- A nurse's cap for a robot's head, with an upturned brim; it makes the figure recognisable and covers the top of the head.
- Heights are from the tops of two posts that stand on the head, 60 apart, with pilot holes for 2.9 tapping screws from above.
- Head: its top is 7 below the posts. At 58 below it is about 183 wide, and reaches 76 in front of the posts and 99 behind.
- A camera looks straight forward on the centre line, 42 below the post tops, with a barrel 13.4 across that ends 73 in front of the posts.
- A thin round badge with a cross-shaped window is glued on the front, centred 8 below. The cross must show white like the cap and keep the badge upright.
- Wiped with disinfectant; must come off for service.
- 300 a year.

Crown and brim are one skin: the crown runs down round the head and folds up into the brim at its foot. The crown narrows upward and the brim widens upward, so a single moulding with a 2 mm wall releases vertically. It is ABS, painted white.

It starts 58 below the posts, where it meets the head, and rises to 44 above them. The brim's top edge is arched and falls toward the back.

A ring closes the gutter between crown and brim, flush with the brim's top edge. Left open, the gutter can't be wiped clean: it is 74 deep in front and 38 behind, and narrows to 1 to 2 mm at its foot; disinfectant stands there 5.5 deep, then runs through the crown's camera hole onto the camera. The ring is ABS, 2 mm thick measured upright, about 33 wide in front and 13 behind. It is a second moulding, since the gutter's core has to come out upward. It drops in from above until crown and brim wedge it, and is bonded all round before painting; the model below shows the two as one solid.

The brim's camera hole is closed too, by a clear glass disc, 13.6 across and 2 mm thick, bonded in flush all round after painting. Without it disinfectant still runs in there, and stands in the closed gutter where no cloth reaches.

Two screws go down through the crown. Each sits in a 7.5 mm well that ends on a post with a 3 mm floor, so the heads lie deep and the cap lifts off when they are out. An open well is a pit 41 deep that can't be wiped, so a white silicone plug is pushed into its mouth, which is 8.9 across. The plug has a thin flat head, 12 across, by which it is pulled out to reach the screw.

The camera looks through a 14 mm hole in brim and crown. A cross, 28 long with arms 7 wide, stands 1.5 proud of the brim. It fills the badge's window, so it locates the badge and needs no second colour. Hole and cross lie across the main pull, so the tool has a slide at the front.

The part in build123d (millimetres):

```python
"""Cap. One skin: the crown runs down round the head and folds up into the brim.

A ring closes the gutter between them. It is moulded apart and bonded in, and is drawn here as one with the cap.
The plugs of the screw wells and the clear disc in the brim's camera hole are not drawn.

Heights are from the floor that the robot stands on: the post tops are at z = 1434, y = -2. The front is toward -y.
"""

import math
from build123d import *

X, Y, Z = Vector(1, 0, 0), Vector(0, 1, 0), Vector(0, 0, 1)
SIDES = (1, -1)
BRIM = [(1366, 0, 95, -83, 102, 2.3), (1400, 0, 99, -86, 105, 2.3), (1430, 0, 103, -91, 107, 2.3), (1464, 0, 104, -94, 109, 2.3)]
CROWN = [(1370, 0, 96, -83, 102, 2.3), (1384, 0, 92, -80, 98, 2.3), (1404, 0, 87, -77, 95, 2.5), (1430, 0, 78, -68, 87, 2.7), (1452, 0, 70, -59, 79, 3),
         (1469, 0, 65, -52, 72, 3.2), (1476, 0, 59, -45, 65, 3.2), (1478, 0, 49, -35, 55, 3.2)]
ARM_WALL = 2
DRAFT, BOSS_DRAFT, BOSS_WALL = 1, 0.6, 1.8  # of the mouldings
BRIM_EDGE = [(0, 1456, 300), (66, 1448, 90), (130, 1408)]


def both(*points):
    """Each point and its mirror image across x = 0."""
    return [(side * x, *rest) for x, *rest in points for side in SIDES]


def polar(r, angle):
    return (r * math.cos(math.radians(angle)), r * math.sin(math.radians(angle)))


BOSS_FLOOR = 3
CAMERA_Z = 1392
CAMERA_D = 14
CAMERA_Y = -51
CAP_Z, BRIM_FALL = 1376, [(-130, 1480), (10, 1432), (130, 1414)]  # y, height: the brim falls toward the back
CAP_FOLD, CAP_POSTS, CAP_POST_Z = 3.5, both((30, -2)), 1434
BADGE_Z = 1426
CROSS = (28, 7)
CUT, KEEP = Mode.SUBTRACT, Mode.INTERSECT


def at_z(z, points):
    return [Vector(x, y, z) for x, y in points]


def shifted(points, dx=0, dy=0):
    return [(x + dx, y + dy, *rest) for x, y, *rest in points]


def pegs(points, way, d, length):
    return [Solid.make_cylinder(d / 2, length, Plane(point, z_dir=way)) for point in points]


def drill(points, way, d, depth):
    add(pegs(points, way, d, depth), mode=CUT)


def block(xs, ys, zs):
    low, high = zip(*map(sorted, (xs, ys, zs)))
    return Solid.make_box(*(b - a for a, b in zip(low, high)), Plane(low))


def outline(corners):
    """A face through corners (x, y) or (x, y, radius)."""
    spots, ends, edges = [Vector(*c[:2]) for c in corners], [], []
    for k, corner in enumerate(corners):
        here = spots[k]
        back, on = (spots[k - 1] - here).normalized(), (spots[(k + 1) % len(spots)] - here).normalized()
        half, r = math.acos(max(back.dot(on), -1)) / 2, corner[2] if len(corner) > 2 else 0
        middle = here + (back + on).normalized() * (r / math.sin(half) - r) if r else None
        if back.dot(on) > -1 + 1e-9:
            ends.append((here + back * (r / math.tan(half)), middle, here + on * (r / math.tan(half))))
    for k, (start, middle, end) in enumerate(ends):
        edges.append(Edge.make_line(ends[k - 1][2], start))
        if middle is not None:
            edges.append(Edge.make_three_point_arc(start, middle, end))
    face = Face(Wire(edges))
    return face if face.normal_at().Z > 0 else -face


def symmetric(half):
    """Corners of the left half, followed by their mirror images."""
    return [*half, *((-x, *rest) for x, *rest in reversed(half) if x)]


def along_y(face, y0, y1):
    """A face drawn in x and z, extruded from y0 to y1."""
    return Solid.extrude(Plane.XZ.offset(-y0) * face, Y * (y1 - y0))


def along_x(face, x0, x1):
    return Solid.extrude(Plane.YZ.offset(x0) * face, X * (x1 - x0))


def band_face(lower, upper, gap=0):
    """What lies between two edges, seen from the front."""
    lower, upper = shifted(lower, dy=gap), shifted(upper, dy=-gap)
    return outline(symmetric([*lower, (300, lower[-1][1]), (300, upper[-1][1]), *reversed(upper)]))


def eased(rows, count):
    """Rows at even steps, on curves that pass through the given ones and never overshoot them."""
    steps = [math.hypot(b[0] - a[0], max(abs(v - u) for u, v in zip(a[1:5], b[1:5]))) for a, b in zip(rows, rows[1:])]
    rates = [[(v - u) / h for u, v in zip(a, b)] for a, b, h in zip(rows, rows[1:], steps)]
    slopes = [rates[0], *([2 * p * q / (p + q) if p * q > 0 else 0 for p, q in zip(a, b)] for a, b in zip(rates, rates[1:])), rates[-1]]
    out = []
    for i in range(count):
        s, k = i * sum(steps) / (count - 1), 0
        while k < len(steps) - 1 and s > steps[k]:
            s, k = s - steps[k], k + 1
        t, h = s / steps[k], steps[k]
        out.append([(1 + 2 * t) * (1 - t) ** 2 * a + t * (1 - t) ** 2 * h * p + t * t * (3 - 2 * t) * b + t * t * (t - 1) * h * q
                    for a, b, p, q in zip(rows[k], rows[k + 1], slopes[k], slopes[k + 1])])
    return out


def superellipse(angle, fullness):
    c, s = polar(1, angle)
    return polar((abs(c) ** fullness + abs(s) ** fullness) ** (-1 / fullness), angle)


def lofted(sections, inset, closed):
    """A solid through level sections of points, moved inward square to its surface."""
    wires = []
    for i, points in enumerate(sections):
        below, above, last = sections[max(i - 1, 0)], sections[min(i + 1, len(sections) - 1)], len(points) - 1
        runs = [points[(k + 1) % len(points)] - points[k - 1] if closed else points[min(k + 1, last)] - points[max(k - 1, 0)] for k in range(len(points))]
        normals = [run.cross(b - a).normalized() for run, a, b in zip(runs, below, above)]
        rise = sum(n.Z for n in normals) / len(normals)
        moved = [p - (Vector(n.X, n.Y) * ((1 - n.Z * rise) / (1 - n.Z ** 2)) + Z * rise) * inset for p, n in zip(points, normals)]
        curve = Edge.make_spline(moved, periodic=closed, parameters=list(range(len(moved) + closed)))
        wires.append(Wire([curve] if closed else [curve, Edge.make_line(moved[-1], moved[0])]))
    return Solid.make_loft(wires)


def skin(rows, inset=0, count=20):
    sections = [[Vector(x + half * u, (front + back) / 2 + (back - front) / 2 * v, z) for u, v in (superellipse(angle, n) for angle in range(30, 390, 15))]
                for z, x, half, front, back, n in eased(rows, count)]
    return lofted(sections, inset, True)


def lean(length, draft=DRAFT):
    return length * math.tan(math.radians(draft))


def cones(points, way, d, length, draft=BOSS_DRAFT):
    """Pegs that widen along their way."""
    return [Solid.make_cone(d / 2, d / 2 + lean(length, draft), length, Plane(point, z_dir=way)) for point in points]


def well_d(screw_d):
    return 2 * screw_d + 1.5


def screw_wells(seats, way, within, screw_d):
    """Moulded wells from their seats out through the shell, with a screw's seat at the bottom."""
    add([boss & within for boss in cones(seats, way, well_d(screw_d) + 2 * BOSS_WALL, 120, DRAFT)])
    add(cones([seat + way * BOSS_FLOOR for seat in seats], way, well_d(screw_d), 120, DRAFT), mode=CUT)
    drill(seats, way, screw_d * 1.2, BOSS_FLOOR)


def patch(outer, inner, region, opening=None):
    """The layer between two skins, inside a region."""
    with BuildPart() as part:
        add(outer)
        add(region, mode=KEEP)
        add(inner, mode=CUT)
        if opening:
            add(opening, mode=CUT)
    return part.part


def cross_prism(more=0):
    arm, bar = CROSS[0] / 2 + more, CROSS[1] / 2 + more
    corners = symmetric([(bar, -arm), (bar, -bar), (arm, -bar), (arm, bar), (bar, bar), (bar, arm)])
    return along_y(outline(shifted(corners, dy=BADGE_Z)), -50, -120)


def under_brim_edge(foot, drop=0):
    """All that lies between a height and the brim's arched top edge."""
    fall = shifted(BRIM_FALL, dy=-drop)
    return along_y(band_face([(0, foot)], shifted(BRIM_EDGE, dy=-drop)), -150, 150) & along_x(outline([*fall, (fall[-1][0], 1300), (fall[0][0], 1300)]), -150, 150)


def crown(inset=0):
    return skin(CROWN, inset, 28)


def above(z):
    return block((-150, 150), (-150, 150), (z, 1600))


with BuildPart() as part:
    add(skin(BRIM, count=8) & under_brim_edge(CAP_Z))
    add(skin(BRIM, ARM_WALL, 8) & under_brim_edge(CAP_Z + CAP_FOLD, ARM_WALL), mode=CUT)  # what stays on top becomes the ring
    add(crown() & above(CAP_Z + CAP_FOLD - 1))
    add(crown(ARM_WALL), mode=CUT)
    add(patch(skin(BRIM, -1.5, 8), skin(BRIM, 1, 8), cross_prism()))
    drill([(0, CAMERA_Y, CAMERA_Z)], -Y, CAMERA_D, 60)
    screw_wells(at_z(CAP_POST_Z, CAP_POSTS), Z, crown(ARM_WALL / 2), 3)

result = part.part
```
